Four rigid legs hold the two suction pads of a robot's gripper, so 240 are needed a year. Each joins a 16 mm steel plate with an M12 through thread, above, to an aluminium pad body, below. The pad has a 32.2 mm round recess, 2 mm deep, and an M8 screw that comes up from inside the pad and stands 16 mm out of the recess's floor. From the plate's underside to the recess's floor is 210 mm. In fast swings roll and pad together put up to 160 N sideways on each leg, reckoned at the roll's axis, 136 mm below its lower end. Fitters must be able to tighten it from the side.

Bright C45 bar, 32 mm across, already fits the pad's recess, so only the ends need turning. The sideways force acts 346 mm below the plate: 160 N × 0.346 m = 55 N m, and in the full bar that is 17 MPa.

The top end is the weaker place. It has an M12 stud, 15 mm long, with a 9.5 mm relief behind the thread so that the shoulder seats flat. Tilting about the shoulder's edge pulls the stud with 55 / 0.0155 = 3.5 kN, or 50 MPa in the relief. Tightening must exceed that, so I mill two flats, 27 mm across and 14 mm high, just below the shoulder for a spanner.

The lower end has a blind M8 thread, 20 mm deep, which leaves 4 mm beyond the screw. Powder coating protects the bar, but not where it seats. At 0.06 to 0.1 mm a side it would take 0.12 to 0.2 mm of the recess's 0.2 mm of play, and under the shoulder it would creep and slacken the stud. So the stud, the shoulder, the M8 thread, the lower face and the lowest 3 mm of the bar are masked and stay bare.

CAD program (CadQuery, mm):

```python
"""Pad post."""

import math
import cadquery as cq

PITCH = {2.5: 0.45, 3: 0.5, 4: 0.7, 5: 0.8, 6: 1, 8: 1.25, 10: 1.5, 12: 1.75, 16: 2}  # ISO metric coarse
EDGE = 0.5  # lead-in of turned edges
POST_D, POST_L, POST_STUD, POST_STUD_L, POST_THREAD = 32, 210, 12, 15, 20
POST_RELIEF_D, POST_RELIEF_W = 9.5, 3
POST_FLATS, POST_FLAT_H, POST_FLAT_Z = 27, 14, 16  # for the spanner


def tapped(body, face, d, depth):
    """Blind threads, with the core drilled three pitches deeper."""
    body = body.faces(face).workplane().hole(d, depth)
    return body.faces(face).workplane().hole(core(d), depth + 3 * PITCH[d])


def core(d):
    return math.ceil((d - PITCH[d]) * 10 - 1e-6) / 10


post = cq.Workplane("XY").circle(POST_D / 2).extrude(POST_L).edges("%CIRCLE").chamfer(EDGE)
post = post.faces(">Z").workplane().circle(POST_RELIEF_D / 2).extrude(POST_RELIEF_W)  # thread relief
post = post.faces(">Z").workplane().circle(POST_STUD / 2).extrude(POST_STUD_L - POST_RELIEF_W)
post = post.faces(">Z").edges().chamfer(EDGE)

flats = (
    cq.Workplane("XY", origin=(0, 0, POST_L - POST_FLAT_Z))
    .rarray(1, POST_FLATS + POST_D, 1, 2)
    .box(POST_D, POST_D, POST_FLAT_H)
)
post = post.cut(flats)
post = tapped(post, "<Z", 8, POST_THREAD)

result = post
```
